A D-shaped vacuum chamber needs a flat front for its door to seal on. Datum: the door's middle, on the seal face.
- Chamber behind: 500 mm wide inside, 6 mm side walls. The floor's underside lies 295.5 mm below the datum, the roof's top 287.5 above. All is 304L, welded.
- Door: 540 x 575 mm. Its 7 mm seal cord runs on a 476 x 511 mm rectangle. A 410 x 445 mm liner on the door enters the opening.
- Right edge: two clamp brackets centred 158 mm above and below the datum, each on two M5 screws 40 mm apart in height, 13 mm behind the seal face. A door switch on one M3 screw, 230 mm below and 6 mm behind.
- Air presses the door on with 25 kN. Each side wall pushes inward with 12 N per mm over 543 mm of height.
- Base pressure below 1e-3 Pa.
- 20 a year; our own mill takes 500 mm.

The flange is both seal face and stiffener: it keeps the chamber's flat sides apart. It is a 25 mm frame of 304L, 540 x 583 mm, welded to walls, floor and roof.

Welding would warp a finished face. The blank is therefore plasma-cut with 3 mm of stock, and face, edges, opening and threads are milled in the welded shell, on a larger machine outside.

- The opening is 430 x 465 mm, which gives the door's liner 10 mm all round. The seal runs 23 mm outside it.
- That leaves side bars 55 mm wide. As a beam between floor and roof, one sees 12 x 543²/8 = 442 N·m, and 442,000 / (25 x 55²/6) = 35 MPa, against a yield of about 170.
- The lower edge goes 8 mm below the door, level with the floor's underside.
- The clamp and switch threads are blind, M5 13 mm deep and M3 9 mm. The seal line is 32 mm from the edge, so they open no leak.

The part in OpenSCAD (millimetres):

```openscad
// Door flange. Seal face at z = 0, about the door's middle.

$fn = 96;

BENCH_TOP = 692;
DECK_T = 15;
DECK_TOP = BENCH_TOP + DECK_T;
ROOF_TOP = 1290;
SEAL_Y = 72;
FLANGE_T = 25;
OPENING_W = 430;
OPENING_H = 465;
OPENING_R = 12;
DOOR_W = 540;
DOOR_H = 575;
DOOR_Z = ROOF_TOP - DOOR_H / 2;
CLAMP_UP = 158;
CLAMP_Y = 85;
CLAMP_SCREWS = 28;
COARSE = [[3, 0.5], [4, 0.7], [5, 0.8], [6, 1], [8, 1.25], [10, 1.5], [12, 1.75]];
TAP_DRILL = [[3, 2.5], [4, 3.3], [5, 4.2], [6, 5], [8, 6.8], [10, 8.5], [12, 10.2]];
DRILL_POINT = tan(20) / 2;
eps = 0.01;

CLEVIS_THREADS = [
    for (y = [-CLAMP_UP, CLAMP_UP], i = [-1, 1])
        [y + i * (CLAMP_SCREWS + 12) / 2, SEAL_Y - CLAMP_Y]
];
DOOR_SWITCH_THREAD = [-230, -6];

module block(x, y, z) {
    translate([x[0], y[0], z[0]])
        cube([x[1] - x[0], y[1] - y[0], z[1] - z[0]]);
}

// Rectangle with corner radius r, from z[0] to z[1].
module slab(w, h, z, r) {
    translate([0, 0, z[0]])
        linear_extrude(z[1] - z[0])
            offset(r = r)
                square([w - 2 * r, h - 2 * r], center = true);
}

module blind_hole(d, depth, core, end) {
    rotate_extrude()
        polygon([
            [0, eps], [d / 2, eps], [d / 2, -depth], [core / 2, -depth],
            [core / 2, -end], [0, -end - DRILL_POINT * core]
        ]);
}

// Blind threads in a face that looks along z; the core hole goes two pitches deeper.
module tap(d, depth, at) {
    for (p = at)
        translate([p[0], p[1], 0])
            blind_hole(d, depth, lookup(d, TAP_DRILL), depth + 2 * lookup(d, COARSE));
}

module flange() {
    difference() {
        block([-DOOR_W / 2, DOOR_W / 2], [DECK_TOP - DOOR_Z, DOOR_H / 2], [-FLANGE_T, 0]);
        slab(OPENING_W, OPENING_H, [-FLANGE_T - eps, eps], OPENING_R);
        translate([DOOR_W / 2, 0, 0])
            rotate([90, 0, 90]) {
                tap(5, 13, CLEVIS_THREADS);
                tap(3, 9, [DOOR_SWITCH_THREAD]);
            }
    }
}

flange();
```
